Design the upper cover of a crop-spraying drone, 200 a year. It keeps spray and sun off the deck's electronics. Heights are from the plane of the arms' axes, positions from the machine's centre, nose toward -y.

The tank rises through the cover; its barrel-sided top is 210 mm wide and runs from y = -233 to 200. A foam strip under the cover's edge will seal a gap of 2 to 3 mm there. Six arm tubes, 40 mm across, leave every 60 degrees from +x, and the cover is lowered over them. The deck spans 554 by 561 mm at height 26.5. The tallest unit, 58 mm across, stands at (-160, 75) and reaches 97.5. Lugs glued inside the cover's nose and tail stand on the deck and are screwed down from under it, so the cover needs no screw holes. The electronics give off some heat. Expect -10 to 70 °C, and keep tooling cheap.

A shell some 600 mm long, wanted 200 times a year, suits vacuum forming on a single-sided tool. I choose ASA sheet, which stands sunlight and stays stiff at 70 °C, with a wall of 1.2 mm. Creases and curved panels stiffen the thin sheet, and the skirt leans inward toward the top, so the shell lifts off its tool.

The shell rises toward the tank and clears the tallest unit beside it. The tank's opening follows the same barrel plan, 2.5 mm larger all round, for the foam strip to close.

Each arm gets a notch 46 mm wide with a round top, which leaves 3 mm round the tube. The notches are open at the bottom, so the canopy drops straight over the arms. The rim lies 30 mm below their axes, and is cut higher across the tail. A 4 mm slit along each side crease, near the top, lets warm air out. Notches, opening and slits are routed after forming.

CAD program (CadQuery, mm):

```python
"""Canopy."""

import math
import cadquery as cq

SIDES = (1, -1)
ARM_ANGLES = (0, 60, 120, 180, 240, 300)
RING_STEP = 9  # between the sections of a sculpted shell
CANOPY_WALL, CANOPY_RIM, CANOPY_CROWN = 1.2, -30, 119
CANOPY_RIBS = [  # skirt (x, y); top edge (x, y, z); crease (x, y, z) and its step; tank opening (x, y, z)
    ((0, -328), (0, -319, 54), (0, -275, 78), 0, (0, -225, 98)),
    ((58, -327), (56, -318, 54), (52, -274, 78), 0, (38, -224, 98)),
    ((96, -322), (93, -313, 54), (88, -271, 77), 0, (60, -220, 98)),
    ((120, -311), (113, -304, 53), (108, -266, 76), 1, (74, -212, 98)),
    ((129, -288), (122, -283, 54), (120, -252, 80), 3, (82, -202, 100)),
    ((133, -270), (130, -262, 50), (130, -234, 87), 6, (87, -190, 102)),
    ((162, -270), (156, -260, 47), (141, -212, 95), 7, (90, -175, 105)),
    ((193, -254), (178, -248, 47), (152, -188, 101), 7, (93, -155, 107)),
    ((232, -180), (212, -172, 56), (168, -135, 108), 6, (97, -115, 111)),
    ((266, -108), (249, -98, 57), (184, -78, 111), 5, (99, -70, 113)),
    ((287, -46), (279, -42, 53), (197, -30, 112), 6, (100, -30, 114)),
    ((292, 0), (285, 0, 53), (197, 0, 112), 7, (100, 0, 114)),
    ((287, 46), (276, 42, 55), (190, 40, 112), 6, (100, 30, 114)),
    ((254, 125), (240, 118, 59), (176, 105, 110), 3, (98, 85, 112)),
    ((217, 208), (202, 200, 58), (162, 172, 103), 0, (93, 145, 105)),
    ((188, 252), (174, 244, 53), (140, 212, 91), 0, (85, 175, 99)),
    ((150, 272), (140, 264, 48), (110, 230, 83), 0, (68, 188, 96)),
    ((80, 276), (74, 268, 46), (58, 234, 80), 0, (38, 192, 94)),
    ((0, 277), (0, 269, 46), (0, 235, 80), 0, (0, 193, 94)),
]
NOTCH_R, NOTCH_RS, TAIL_RIM, TAIL_HALF = 23, (260, 340), 6, 150  # arm notches; the rim is cut higher across the tail
VENT = ((199, -25), (187, 38), 4)  # slit along each crease
TANK_GAP = 2.5
TANK_HALF, TANK_WAIST, TANK_NOSE, TANK_TAIL = 105, -15, -233, 200
TANK_SIDE_R = 1400
TANK_END_R = 600
TANK_CORNER = 32


def smoothed(points, closed):
    """The polygon with every corner cut once."""
    pairs = zip(points, points[1:] + points[:1] * closed)
    cut = [p for a, b in pairs for p in (a * 0.75 + b * 0.25, a * 0.25 + b * 0.75)]
    return cut if closed else [points[0], *cut[1:-1], points[-1]]


def shell_body(half_rings, inset):
    """A smooth symmetric solid inside a cage of half rings, listed from the bottom up; its skin is moved inward by inset."""
    rings = [smoothed([*ring, *(cq.Vector(-p.x, p.y, p.z) for p in ring[-2:0:-1])], True) for ring in half_rings]
    fine = list(zip(*(smoothed(smoothed(smoothed(list(rib), False), False), False) for rib in zip(*rings))))
    run = [0]
    for a, b in zip(fine, fine[1:]):
        run.append(run[-1] + sum((p - q).Length for p, q in zip(a, b)) / len(a))
    count, rings = round(run[-1] / RING_STEP), []
    for k in range(count + 1):
        distance = run[-1] * k / count
        i = min(sum(r <= distance for r in run), len(run) - 1)
        share = (distance - run[i - 1]) / (run[i] - run[i - 1])
        rings.append([p + (q - p) * share for p, q in zip(fine[i - 1], fine[i])])
    wires, last = [], len(rings) - 1
    for k, ring in enumerate(rings):
        below, above = rings[max(k - 1, 0)], rings[min(k + 1, last)]
        outward = [(ring[(i + 1) % len(ring)] - ring[i - 1]).cross(above[i] - below[i]).normalized() for i in range(len(ring))]
        points = [p - n * inset for p, n in zip(ring, outward)]
        if k in (0, last):
            level = sum(p.z for p in points) / len(points)
            points = [cq.Vector(p.x, p.y, level) for p in points]
        spline = cq.Edge.makeSpline(points, periodic=True, parameters=list(range(len(points) + 1)))
        wires.append(cq.Wire.assembleEdges([spline]))
    return cq.Workplane(obj=cq.Solid.makeLoft(wires))


def canopy_body(inset):
    ribs = []
    for skirt, edge, crease, step, opening in CANOPY_RIBS:
        skirt, edge, crease, opening = cq.Vector(*skirt, CANOPY_RIM - 8), cq.Vector(*edge), cq.Vector(*crease), cq.Vector(*opening)
        slope = crease - edge
        ribs.append([skirt, skirt + (edge - skirt) * 0.4, skirt + (edge - skirt) * 0.8, edge, edge + slope * 0.3 + cq.Vector(0, 0, 2 - step / 3),
                     edge + slope * 0.75 + cq.Vector(0, 0, 2 - step), crease, (crease + opening) * 0.5 + cq.Vector(0, 0, 2), opening, cq.Vector(opening.x / 2, opening.y / 2, CANOPY_CROWN)])
    return shell_body([list(ring) for ring in zip(*ribs)], inset)


def tank_outline(gap):
    """The barrel-sided plan of the tank's top, grown by gap."""
    side_x = TANK_SIDE_R - TANK_HALF
    return (
        cq.Sketch()
        .push([(-side_x, TANK_WAIST)])
        .circle(TANK_SIDE_R + gap)
        .push([(side_x, TANK_WAIST)])
        .circle(TANK_SIDE_R + gap, mode="i")
        .push([(0, TANK_NOSE + TANK_END_R)])
        .circle(TANK_END_R + gap, mode="i")
        .push([(0, TANK_TAIL - TANK_END_R)])
        .circle(TANK_END_R + gap, mode="i")
        .reset()
        .clean()
        .vertices("<Y or >Y")
        .fillet(TANK_CORNER + gap)
        .reset()
    )


canopy = (
    canopy_body(0)
    .cut(cq.Workplane("XY").box(800, 800, 50).translate((0, 0, CANOPY_RIM - 25)))
    .cut(canopy_body(CANOPY_WALL))
)

top = cq.Workplane("XY", origin=(0, 0, 60))
canopy = canopy.cut(top.placeSketch(tank_outline(TANK_GAP)).extrude(70))
for side in SIDES:
    a, b = (cq.Vector(side * x, y, 0) for x, y in VENT[:2])
    middle = (a + b) * 0.5
    slit = (
        cq.Workplane("XY", origin=(middle.x, middle.y, 60))
        .slot2D((b - a).Length + VENT[2], VENT[2], math.degrees(math.atan2(b.y - a.y, b.x - a.x)))
        .extrude(70)
    )
    canopy = canopy.cut(slit)

notch = (
    cq.Workplane("YZ", origin=(NOTCH_RS[0], 0, -NOTCH_R))
    .slot2D(4 * NOTCH_R, 2 * NOTCH_R, 90)
    .extrude(NOTCH_RS[1] - NOTCH_RS[0])
)
for angle in ARM_ANGLES:
    canopy = canopy.cut(notch.rotate((0, 0, 0), (0, 0, 1), angle))

canopy = canopy.cut(cq.Workplane("XY").box(2 * TAIL_HALF, 80, 50).translate((0, 290, TAIL_RIM - 25)))

result = canopy
```
